A small toy car carries two AA cells on top of its flat frame. This piece holds them, and a child must be able to change them by hand.

Datum: middle of the underside, x along the cells.
- Two IEC LR6 cells side by side, pointing opposite ways, axes at y ±7.3; the one at +7.3 has its plus end at +x. Design for 14.3 × 50.3 mm.
- At each minus end a conical spring, 3.5 mm long when fitted, pushes with 5.5 N. Its 0.6 mm wire eye lies on the wall.
- At each plus end the cell meets a rivet head, 6.2 mm across and 0.7 thick.
- All four rivets are alike: 3 mm shank on the cell's axis, 2.1 mm grip, including a 0.3 mm brass strip outside the wall.
- The underside sticks to foam tape, 56 × 30 mm, with a rubber adhesive that takes on PP.
- Room above the frame: 70 × 38 mm.
- The frame has two 2.4 mm holes, at x 0, y ±7.3; the holder's floor has the same.
- Cells must stay in when the car is turned over.
- 100,000 a year.

The holder must flex each time a cell goes in, so it is moulded in PP. The rivets' grip sets the end walls: 2.1 less 0.3 of strip and 0.6 of spring eye leaves 1.2 mm. The plus ends have no eye, so a pad 0.6 mm thick fills its place and one rivet suits all four holes.

Four lips, 1.1 mm thick, curl over the cells to 13.3 mm height. Between a lip's edge and the neighbouring cell there is about 13.2 mm, so a 14.3 mm cell has to push the lip aside by about 1 mm. Windows in the floor let the mould reach under the lips without lifters.

Above each plus contact a ramp leads the cell's pip down onto the rivet head. The side walls drop to 4 mm in the middle for a finger. A ridge 3.6 mm high between the bays stiffens the floor, which is 0.9 mm thick.

A plain floor would not show a child which way each cell goes, and a cell put in backwards still makes contact, so two of them feed the car in reverse. Each bay's floor therefore has a plus and a minus sign, 5 mm across and sunk 0.3 mm, on the cell's axis at x ±18, the plus toward the ramp. Sunk signs don't lift the cell, and leave 0.6 mm of floor under them. They show the right way but don't keep a reversed cell out.

The part in CadQuery (millimetres):

```python
"""Cell holder."""

import math
import cadquery as cq

DRAFT = 0.6
LEAN = math.tan(math.radians(DRAFT))
CELL_D = 14.3
BAY_D = 14.6
HOLDER_L = 57.5
HOLDER_H = 13.3
HOLDER_R = 4.5
HOLDER_WALL = 1.1
HOLDER_END = 1.2
HOLDER_FLOOR = 0.9
HOLDER_W = 2 * (BAY_D + HOLDER_WALL)
BAY_X = HOLDER_L / 2 - HOLDER_END
CELL_Z = HOLDER_FLOOR + CELL_D / 2
LIP_X, LIP_TOP, LIP_WINDOW, NOTCH_H, SLOT_H = (10, 24.2), HOLDER_H, 2.6, 4, 6.2
RIDGE_W, RIDGE_H, FLOOR_HOLE, END_HOLE, END_HOLE_Z = 3, 3.6, 2.4, 1.6, 5.2
RIVET_HEAD = 6.2
EYE_HOLE = 3.1
SPRING_WIRE = 0.6
SIGN_X, SIGN_L, SIGN_W, SIGN_DEPTH = 18, 5, 1, 0.3  # the polarity signs in the floor
PAD_W, RAMP_T, RAMP_Z, PAD_WINDOW = 6.6, 1, CELL_Z + RIVET_HEAD / 2 + 0.1, 2.4  # the ramp leads a cell's pip onto the contact


def holder_room():
    """The two bays between the upright walls, round the pad and ramp of each plus contact."""
    pad = BAY_X - SPRING_WIRE
    ramp = (
        cq.Workplane("XZ", origin=(0, BAY_D / 2, 0))
        .polyline([
            (HOLDER_L / 2, 0),
            (HOLDER_L / 2, HOLDER_H),
            (BAY_X + (HOLDER_H - CELL_Z) * LEAN, HOLDER_H),
            (BAY_X - RAMP_T, RAMP_Z),
            (BAY_X - RAMP_T - RAMP_Z * LEAN, 0),
        ])
        .close()
        .extrude(PAD_W, both=True)
        .intersect(
            cq.Workplane("XY").moveTo(pad, BAY_D / 2).rect(PAD_W, PAD_W).extrude(HOLDER_H, taper=DRAFT)
        )
    )
    top = HOLDER_H + 1
    spread = 2 * (top - CELL_Z) * LEAN  # the bays are at their nominal size at the cells' axes
    return (
        cq.Workplane("XY", origin=(0, 0, top))
        .rect(2 * BAY_X + spread, 2 * BAY_D + spread)
        .extrude(HOLDER_FLOOR - top, taper=DRAFT)
        .cut(ramp)
        .cut(ramp.rotate((0, 0, 0), (0, 0, 1), 180))
    )


def ramp_blade():
    """The room under each ramp, in front of its pad and down through its window in the floor."""
    x = BAY_X - SPRING_WIRE + CELL_Z * LEAN - PAD_WINDOW / 2
    return (
        cq.Workplane("XY")
        .pushPoints([(x, BAY_D / 2), (-x, -BAY_D / 2)])
        .rect(PAD_WINDOW, PAD_W + 0.4)
        .extrude(RAMP_Z, taper=DRAFT)
    )


def lip_blade():
    """The room under each lip, down through its window in the floor."""
    inner = BAY_D - LIP_WINDOW
    length = LIP_X[1] - LIP_X[0]
    window = (
        cq.Workplane("YZ", origin=(LIP_X[0], 0, 0))
        .polyline([(inner - LIP_TOP * LEAN, 0), (HOLDER_W, 0), (HOLDER_W, LIP_TOP), (inner, LIP_TOP)])
        .close()
        .extrude(length)
    )
    plan = (
        cq.Workplane("XY")
        .moveTo(sum(LIP_X) / 2, 0)
        .rect(length, 2 * HOLDER_W)
        .extrude(HOLDER_H, taper=DRAFT)
    )
    return (
        cq.Workplane("YZ", origin=(LIP_X[0], 0, 0))
        .moveTo(0, 0)
        .lineTo(BAY_D + CELL_Z * LEAN, 0)
        .lineTo(BAY_D, CELL_Z)
        .threePointArc((BAY_D / 2, CELL_Z + BAY_D / 2), (0, CELL_Z))
        .close()
        .extrude(length)
        .intersect(window)
        .intersect(plan)
        .mirror("XZ", union=True)
        .mirror("YZ", union=True)
    )


side, foot = HOLDER_W / 2, HOLDER_W / 2 + CELL_Z * LEAN
holder = (
    cq.Workplane("YZ")
    .polyline([(-foot, 0), (foot, 0), (foot - HOLDER_H * LEAN, HOLDER_H), (HOLDER_H * LEAN - foot, HOLDER_H)])
    .close()
    .extrude(HOLDER_L / 2, both=True)
    .edges("|X and >Z")
    .fillet(HOLDER_R)
    .cut(holder_room())
)

# The side walls: a finger notch in the middle, a slot at each end, and between them lips that curl over the cells
edge = [(LIP_X[0] - 1.6, NOTCH_H), (LIP_X[0], CELL_Z), (LIP_X[1], CELL_Z), (LIP_X[1] + 0.4, SLOT_H), (BAY_X - 0.2, SLOT_H), (BAY_X - 0.1, HOLDER_H + 1)]
cut = (
    cq.Workplane("XZ", origin=(0, -(BAY_D - LIP_WINDOW - 0.5), 0))
    .polyline([(-x, z) for x, z in edge[::-1]] + edge)
    .close()
    .extrude(HOLDER_W)
    .edges("|Y and <Z")
    .fillet(1.2)
    .mirror("XZ", union=True)
)
lip = (
    cq.Workplane("XZ", origin=(0, BAY_D / 2, 0))
    .polyline([(LIP_X[0], CELL_Z), (LIP_X[1], CELL_Z), (LIP_X[1] - 0.4, LIP_TOP), (LIP_X[0] + 0.8, LIP_TOP)])
    .close()
    .extrude(-HOLDER_W)
    .edges("|Y and >Z")
    .fillet(1)
)
lips = (
    cq.Workplane("YZ", origin=(LIP_X[0], BAY_D / 2, CELL_Z))
    .circle(side - BAY_D / 2)
    .circle(BAY_D / 2)
    .extrude(LIP_X[1] - LIP_X[0])
    .intersect(lip)
    .mirror("XZ", union=True)
    .mirror("YZ", union=True)
)
holder = holder.cut(cut).union(lips).cut(lip_blade()).cut(ramp_blade())

ridge = (  # the ridge between the bays
    cq.Workplane("YZ")
    .polyline([(-RIDGE_W / 2, HOLDER_FLOOR - 0.5), (RIDGE_W / 2, HOLDER_FLOOR - 0.5), (0.4, RIDGE_H), (-0.4, RIDGE_H)])
    .close()
    .extrude(BAY_X + 0.5, both=True)
)
floor_holes = (
    cq.Workplane("XY")
    .pushPoints([(0, BAY_D / 2), (0, -BAY_D / 2)])
    .circle(FLOOR_HOLE / 2)
    .extrude(HOLDER_FLOOR)
)
eye_holes = (
    cq.Workplane("YZ", origin=(-HOLDER_L / 2, 0, 0))
    .pushPoints([(BAY_D / 2, CELL_Z), (-BAY_D / 2, CELL_Z)])
    .circle(EYE_HOLE / 2)
    .extrude(HOLDER_L)
)
end_holes = (
    cq.Workplane("YZ", origin=(-HOLDER_L / 2, 0, END_HOLE_Z))
    .circle(END_HOLE / 2)
    .extrude(HOLDER_L)
)
holder = holder.union(ridge).cut(floor_holes).cut(eye_holes).cut(end_holes)

# The polarity signs: a stroke along the cell at both ends of each bay, and one across it that makes the plus near the ramp
strokes = (
    cq.Workplane("XY", origin=(0, 0, HOLDER_FLOOR))
    .rarray(2 * SIGN_X, BAY_D, 2, 2)
    .box(SIGN_L, SIGN_W, 2 * SIGN_DEPTH)
)
crosses = (
    cq.Workplane("XY", origin=(0, 0, HOLDER_FLOOR))
    .pushPoints([(SIGN_X, BAY_D / 2), (-SIGN_X, -BAY_D / 2)])
    .box(SIGN_W, SIGN_L, 2 * SIGN_DEPTH)
)
holder = holder.cut(strokes).cut(crosses)

result = holder
```
